Shell of a robot joint: it holds the drive unit and carries the next link at a right angle. Datum: the drive axis z crosses the link axis x at 0.

1. The drive enters from −z. It is 110 mm across up to z = −17 and 88 mm beyond. Eight M4, put in from +z, hold it at radius 50, 9° either side of ±x and ±y; a 6 mm pin sits at radius 50 on −x.
2. The neighbour turning below has its face at z = −74. Its lip seal runs at z = −69.5 on 110.6 mm.
3. Link face at x = 64: 82 mm boss, 3 mm high; eight M5 at radius 48.5, entering 8.2 mm, at −6° and 32° from z toward −y and every 90° on; 5 mm pin at 58°.
4. A cover at z = 62: recess 113.6 × 3 mm, four M2.5 at radius 53.5, at 45°.
5. 204 Nm peak; IP54; 9,000 a year.

The branch is 107 mm wide inside, behind a flange that is cast open to only 79 mm. A steel core cannot be drawn out of it, so A356 is cast in a die round a sand core. The three ends are then milled and the outside painted.

The barrel is 116 mm across. Its skirt is bored to 110.6 mm, which leaves a 2.7 mm wall, gives the drive 0.3 mm of play and makes the seal's track. A 0.6 mm chamfer leads the seal in. Past the ledge the wall is 4 mm. The skirt ends at z = −73.5, 0.5 mm short of the turning neighbour.

The drive is screwed up against the ledge, with 6 mm of metal under the heads. On the link's side the branch opens the barrel wall, and the ledge would hang free there. So it runs on as a web to the branch's walls and flange, blended with R6.

The branch flange is 8.5 mm thick, enough for the M5 that enter 8.2 mm. Outside, the blend is tight in the crotch and wider on the flanks.

The part in CadQuery (millimetres):

```python
"""Large housing."""

from math import cos, radians, sin, sqrt
import cadquery as cq

PITCH = {2.5: 0.45, 5: 0.8}
r, cap_z, link_z, branch, blend, cap_screw_r = 58, 65, -74, 64, 16, 53.5
room_r, branch_room_r, branch_ring, ledge, web_blend, cap_boss_r = 54, 53.5, 8.5, 6, 6, 3.5  # housing
pilot_r, pilot, link_screw, link_screw_r, link_turn, dowel, dowel_long = 41, 3, 5, 48.5, 32, 5, 10  # link face
race_r = 55  # output bearing
ledge_z, case_r, case_pin = -17, 44, (6, 20)  # cases
case_screw, case_screw_r, case_screw_head = 4, 50, 7  # their screws
SEAM, EDGE, BRANCH_STEP = 0.5, 0.4, 0.4  # gap between links, broken edge, branch inside its neighbour's outline
DOWEL_FIT = 0.02
SKIRT_PLAY, CAST_STOCK = 0.3, 1.5
WEB_REACH, FLANGE_ROUND = 4, 3  # a blended web runs this far into the bore of the branch's flange; the round only shapes the blend, and the flange's rear edge stays sharp
RING = 3
REBATE = 3
REBATE_WALL = 1.2
CAP_BOSS = 14
CAP_SCREW = 2.5
CAP_BOSS_FLAT = 4.5
MARK_D, MARK_LONG, MARK_DEEP = 1.5, 3, 0.4  # zero marks at the seams; each pair meets at mid-travel
CORNERS = [45 + 90 * k for k in range(4)]
SHELL_ANGLES, WINDOW_ANGLES = ([a + side for a in CORNERS for side in (-off, off)] for off in (36, 19))
CASE_PIN_ANGLE = 180
neck_r, bore_r, rim_z = r - BRANCH_STEP, race_r + SKIRT_PLAY, cap_z - RING
link_angles, dowel_angle = [a - link_turn for a in WINDOW_ANGLES], 90 - link_turn


def around(radius, angles):
    return [(radius * cos(radians(a)), radius * sin(radians(a))) for a in angles]


def top(z):
    return cq.Plane((0, 0, z), (1, 0, 0), (0, 0, 1))


def under(z):
    return cq.Plane((0, 0, z), (1, 0, 0), (0, 0, -1))


def branch_face(x=branch):
    return cq.Plane((x, 0, 0), (0, 0, 1), (1, 0, 0))


def turn(points):
    return cq.Workplane("XZ").polyline(points).close().revolve(360, (0, 0), (0, 1))


def drill(face, spots, d, depth):
    return cq.Workplane(face).pushPoints(spots).circle(d / 2).extrude(-depth)


def tap(body, face, spots, d, depth):
    pitch = PITCH[d]
    return body.cut(drill(face, spots, d, depth)).cut(drill(face, spots, d - pitch, depth + 2 * pitch))


def ream(body, face, spots, d, depth):
    return body.cut(drill(face, spots, d, depth)).cut(drill(face, spots, round(d, 1) - 0.2, depth + 0.6))


def zero_mark(face, radius, angle):
    return drill(face, around(radius + MARK_D / 2 - MARK_DEEP, [angle]), MARK_D, MARK_LONG)


def tee():
    """A barrel and its branch, joined by a blend that is tight in the crotch and wide on the flanks."""
    hoops, count, crotch = [], 96, 3
    for u in (0, 0.25, 0.5, 0.75, 1):
        points = []
        for c, s in around(1, [-360 * k / count for k in range(count)]):
            wide, y = crotch + blend * s * s, (r - 0.1) * s
            crease = cq.Vector(sqrt(r ** 2 - (neck_r * s) ** 2), neck_r * s, neck_r * c)
            foot = cq.Vector(sqrt(r ** 2 - y ** 2), y, (neck_r + wide) * c)
            points.append(foot * (1 - u) ** 2 + crease * (2 * u * (1 - u)) + (crease + cq.Vector(wide, 0, 0)) * (u * u))
        edge = cq.Edge.makeSpline(points, periodic=True, parameters=list(range(count + 1)))
        hoops.append(cq.Wire.assembleEdges([edge]))
    low = link_z + SEAM
    barrel = (
        cq.Workplane("XY", origin=(0, 0, low))
        .circle(r)
        .extrude(rim_z - low)
        .rotate((0, 0, 0), (0, 0, 1), 180)
    )
    end = cq.Edge.makeCircle(neck_r, cq.Vector(branch, 0, 0), cq.Vector(1, 0, 0))
    faces = [
        barrel.faces("%CYLINDER").val().addHole(hoops[0]),
        *barrel.faces("%PLANE").vals(),
        *cq.Solid.makeLoft(hoops).Faces(),
        cq.Face.makeRuledSurface(hoops[-1].Edges()[0], end),
        cq.Face.makeFromWires(cq.Wire.assembleEdges([end])),
    ]
    return cq.Workplane(obj=cq.Solid.makeSolid(cq.Shell.makeShell(faces)))


def ledge_web():
    """The ledge runs on as a web to the walls and the flange of the branch; in a large housing it blends into the flange's bore"""
    back, thick = branch - branch_ring, ledge + 0.5
    flange = (
        cq.Workplane(branch_face(back))
        .rect(2 * r, 2 * r)
        .circle(pilot_r - CAST_STOCK)
        .extrude(WEB_REACH)
        .edges("%CIRCLE and <X")
        .fillet(FLANGE_ROUND)
    )
    corners = cq.selectors.BoxSelector(
        (back - 0.1, 1 - r, ledge_z - 0.1), (back + WEB_REACH - 0.1, r - 1, ledge_z + thick + 0.1)
    )
    return (
        cq.Workplane(top(ledge_z))
        .moveTo(back + WEB_REACH - 1.5 * r, 0)
        .rect(3 * r, 2 * r)
        .moveTo(0, 0)
        .circle(case_r - CAST_STOCK)
        .extrude(thick)
        .union(flange)
        .edges(corners)
        .fillet(web_blend)
    )


def housing_room(past=1):
    """The hollow as cast, round the ledge that the module is screwed to and the cap's four bosses"""
    low, high, cast_r = link_z - past, rim_z + past, bore_r - CAST_STOCK
    bosses = (
        cq.Workplane(top(rim_z - CAP_BOSS))
        .polarArray(cap_screw_r, CORNERS[0], 360, 4)
        .slot2D(CAP_BOSS_FLAT + 2 * cap_boss_r, 2 * cap_boss_r, 90)
        .extrude(CAP_BOSS + past)
    )
    return (
        turn([(0, low), (cast_r, low), (cast_r, ledge_z + 1), (room_r, ledge_z + 1), (room_r, high), (0, high)])
        .union(cq.Workplane(branch_face(0)).circle(branch_room_r).extrude(branch - branch_ring))
        .faces(">X")
        .edges()
        .fillet(1.4)
        .union(cq.Workplane(branch_face(0)).circle(pilot_r - CAST_STOCK).extrude(branch + past))
        .cut(ledge_web())
        .cut(bosses)
    )


def housing_bore():
    """The seam seal's track, the ledge and the motor's seat"""
    low, high = link_z + SEAM, ledge_z + ledge + 1
    return turn([(0, low), (bore_r + 0.6, low), (bore_r, low + 0.6), (bore_r, ledge_z), (case_r, ledge_z), (case_r, high), (0, high)])


def pilot_bore():
    deep = pilot + 1
    return (
        cq.Workplane("XY")
        .polyline([(branch, 0), (branch, pilot_r + EDGE), (branch - EDGE, pilot_r), (branch - deep, pilot_r), (branch - deep, 0)])
        .close()
        .revolve(360, (0, 0), (1, 0))
    )


rebate_r = r - REBATE_WALL
part = (
    tee()
    .cut(housing_room())
    .cut(housing_bore())
    .cut(turn([(0, rim_z - REBATE), (rebate_r, rim_z - REBATE), (rebate_r, rim_z), (0, rim_z)]))
    .cut(pilot_bore())
)

# output
shell_spots = around(case_screw_r, SHELL_ANGLES)
part = part.cut(drill(under(ledge_z), shell_spots, 1.2 * case_screw, ledge + 1))
# One dowel clocks gear case, motor case and housing
part = ream(part, under(ledge_z), around(case_screw_r, [CASE_PIN_ANGLE]), case_pin[0] + DOWEL_FIT, ledge + 1)
part = part.cut(zero_mark(under(link_z + SEAM), r, 90))

# cap
part = part.cut(drill(top(ledge_z + ledge + 1), shell_spots, case_screw_head + 0.5, 1))
part = tap(part, top(rim_z - REBATE), around(cap_screw_r, CORNERS), CAP_SCREW, 7)

# branch: eight threads and a dowel
part = tap(part, branch_face(), around(link_screw_r, link_angles), link_screw, branch_ring + 2)
part = ream(part, branch_face(), around(link_screw_r, [dowel_angle]), dowel - DOWEL_FIT, dowel_long / 2)
part = part.cut(zero_mark(branch_face(), neck_r, 270))

result = part
```
